A box-shaped hatch closes the rear of a contaminated air duct, which can stand 370 Pa below the room. The hatch's walls measure 344 x 372 mm outside and end in a flat flange, which reaches from 3 mm inside that outline to 26 mm outside it. Twelve studs stand 17 mm outside the outline on the duct's flat plate. Their 12 mm collars stop the flange 2 mm off the plate. The seal between them must close that gap all round, survive repeated opening and stay put when the hatch is off. The need is 20 a year.

The stops fix the working gap at 2 mm, so I choose foam 3 mm thick: it is squeezed by a third, which takes up a wavy flange without crushing the foam. Closed cells keep air and dust from creeping through it, and silicone sponge recovers after each opening.

The ring is 13 mm wide. Its inside, 338 x 366 mm, starts level with the flange's inner edge. Its outside, 364 x 392 mm, ends 1 mm short of the stud collars, so no collar sits on foam and the stops stay true. It passes inside all the studs and needs no holes. Laser-cutting it as one piece leaves no joint to leak. It is glued to the duct's plate, so it can't fall when the hatch comes away.

The model, in build123d:

```python
"""Hatch gasket, where it sits in the cabinet that holds the duct.

The origin is the middle of the cabinet's front face, at the floor: x to the right, y to the rear, z up.
The gasket lies on the rear of the duct's plate, at y = 803.
"""

from build123d import *

LINER = 2.5
CHAMBER = [(-392, 12.5), (-392, 90), (-198, 470), (42, 470), (42, 420), (392, 420), (392, 12.5)]  # the cabinet's chamber, in plan; it doesn't shape the gasket
BACK = CHAMBER[4][1]
DUCT_Y = (BACK + LINER, 800)
HATCH_X = (71, 383)
HATCH_Z = (760, 1100)
BAG_FLANGE_T = 3
BAG_ROOM = 16
FLANGE_IN = 3
FLANGE_FOAM = 13
FOAM_T = 3
CUT = Mode.SUBTRACT


def front(y):
    """Looks at the viewer; its y is the cabinet's z."""
    return Plane((0, y, 0), (1, 0, 0), (0, -1, 0))


def corners(xs, ys):
    return [(xs[0], ys[0]), (xs[1], ys[0]), (xs[1], ys[1]), (xs[0], ys[1])]


def wider(xs, ys, more):
    return [(a - more, b + more) for a, b in (xs, ys)]


def outline(points, r=0):
    """A polygon; r rounds every corner, and a third number rounds its own."""
    with BuildSketch() as sketch:
        turn = sum(a[0] * b[1] - a[1] * b[0] for a, b in zip(points, [*points[1:], points[0]]))
        Polygon(*[p[:2] for p in (points if turn > 0 else points[::-1])], align=None)
        for p in points:
            if radius := p[2] if len(p) > 2 else r:
                fillet(sketch.vertices().sort_by_distance((*p[:2], 0))[0], radius)
    return sketch.sketch


def slab(plane, points, t, r=0, mode=Mode.ADD):
    """Extrudes an outline by t along the plane's normal."""
    extrude(plane * outline(points, r), amount=t, dir=plane.z_dir, mode=mode)


HATCH_BOX, HATCH_Y = wider(HATCH_X, HATCH_Z, BAG_ROOM), DUCT_Y[1] + BAG_FLANGE_T


def foam_frame(plane, xs, ys, width):
    """A gasket round an opening, as thick as it is before it is squeezed."""
    slab(plane, corners((xs[0] - width, xs[1] + width), (ys[0] - width, ys[1] + width)), FOAM_T, 3)
    slab(plane, corners(xs, ys), FOAM_T, mode=CUT)


with BuildPart() as gasket:
    foam_frame(front(HATCH_Y + FOAM_T), *wider(*HATCH_BOX, -FLANGE_IN), FLANGE_FOAM)

result = gasket.part
```
